This shaft links a crown gear to a propeller in a toy quadcopter, 200,000 a year. Heights are in mm along it, from the motor's axis. Two bronze bushes of 2.5 mm bore carry it; their flanges' outer faces lie at −0.95 and 8.95. The gear's hub, with a 2.52 mm bore, fills −3.7 to −1 and must turn with the shaft. The propeller starts at 9.75. Its hub has a 2.5 mm round bore to 11.2, a hexagonal socket 2.14 mm across flats to 14.8, and a seat at 16.4 for the head of an M1.2 × 4 screw. Torque reaches 4.2 mN·m and thrust 0.36 N, in either direction along the shaft, at 9,000 rpm. Total end play should be 0.25 mm, whether or not a propeller is fitted. Rooms may be damp. There is 0.6 mm free below the gear's hub.

Damp rooms and plain bushes suggest stainless steel, and 200,000 a year suggests heading from wire. The blow forms the head, the knurl and the hexagon with little waste. The shaft is then grooved, ground to 2.46 mm for 0.04 mm of play in the bushes, drilled and tapped.

- A 3.5 × 0.5 mm head stops the gear from below. A 2.6 mm knurl grips its bore.
- A groove 1.9 mm across takes a standard DIN 6799 clip, 0.2 mm above the upper flange. With 0.05 mm at the gear's hub, this gives the 0.25 mm of end play without help from the propeller.
- The hexagon, 2.1 mm across flats, carries the torque, so the screw only holds the propeller down. Its corners stay within the ground diameter.
- The M1.2 thread is 3.1 mm deep. The screw needs 2.4.

The groove is the weakest section: 16 × 4.2 / (π × 1.9³) = 3 N/mm² in shear.

CAD program (CadQuery, mm):

```python
"""Rotor shaft."""

import cadquery as cq

CROWN_HUB_Z = (-3.7, -1)
SHAFT_D, SHAFT_TOP, SHAFT_HEAD, HEX_FLATS, HEX_Z = 2.46, 14.8, (3.5, 0.5), 2.1, 11
SHAFT_THREAD = 1.2
SHAFT_CORE = 0.95
SHAFT_MOUTH = 1.4
SHAFT_TAP_DEPTH = 3.1
SHAFT_HOLE_DEPTH = 3.7
GEAR_SEAT_D, GEAR_SEAT_Z = 2.6, (-1.5, -1.2)  # knurled; the cone that leads onto it
CLIP, CLIP_Z, GROOVE_PLAY = (1.9, 4.5, 0.5), 9.15, 0.05  # DIN 6799: groove, outside, thickness


def shaft_profile(d=SHAFT_D):
    r, knurl, (head, thick), seat = d / 2, GEAR_SEAT_D / 2, SHAFT_HEAD, CROWN_HUB_Z[0]
    return [(0, seat - thick), (head / 2 - 0.2, seat - thick), (head / 2, seat - thick + 0.2), (head / 2, seat), (knurl, seat),
            (knurl, GEAR_SEAT_Z[0]), (r, GEAR_SEAT_Z[1]), (r, SHAFT_TOP - 0.3), (r - 0.25, SHAFT_TOP), (0, SHAFT_TOP)]


groove, _, thick = CLIP
hex_cut = (
    cq.Workplane("XY", origin=(0, 0, HEX_Z))
    .circle(SHAFT_D)
    .polygon(6, HEX_FLATS, circumscribed=True)
    .extrude(SHAFT_TOP - HEX_Z)
    .rotate((0, 0, 0), (0, 0, 1), 30)
)
groove_cut = (
    cq.Workplane("XY", origin=(0, 0, CLIP_Z - GROOVE_PLAY))
    .circle(SHAFT_D)
    .circle(groove / 2)
    .extrude(thick + GROOVE_PLAY)
)
shaft = (
    cq.Workplane("XZ")
    .polyline(shaft_profile())
    .close()
    .revolve(360, (0, 0), (0, 1))
    .cut(hex_cut)
    .cut(groove_cut)
    .faces(">Z")
    .workplane(origin=(0, 0, SHAFT_TOP))
    .cskHole(SHAFT_THREAD, SHAFT_MOUTH, 90, depth=SHAFT_TAP_DEPTH)
    .faces(">Z")
    .workplane(origin=(0, 0, SHAFT_TOP))
    .hole(SHAFT_CORE, SHAFT_HOLE_DEPTH)
)

result = shaft
```
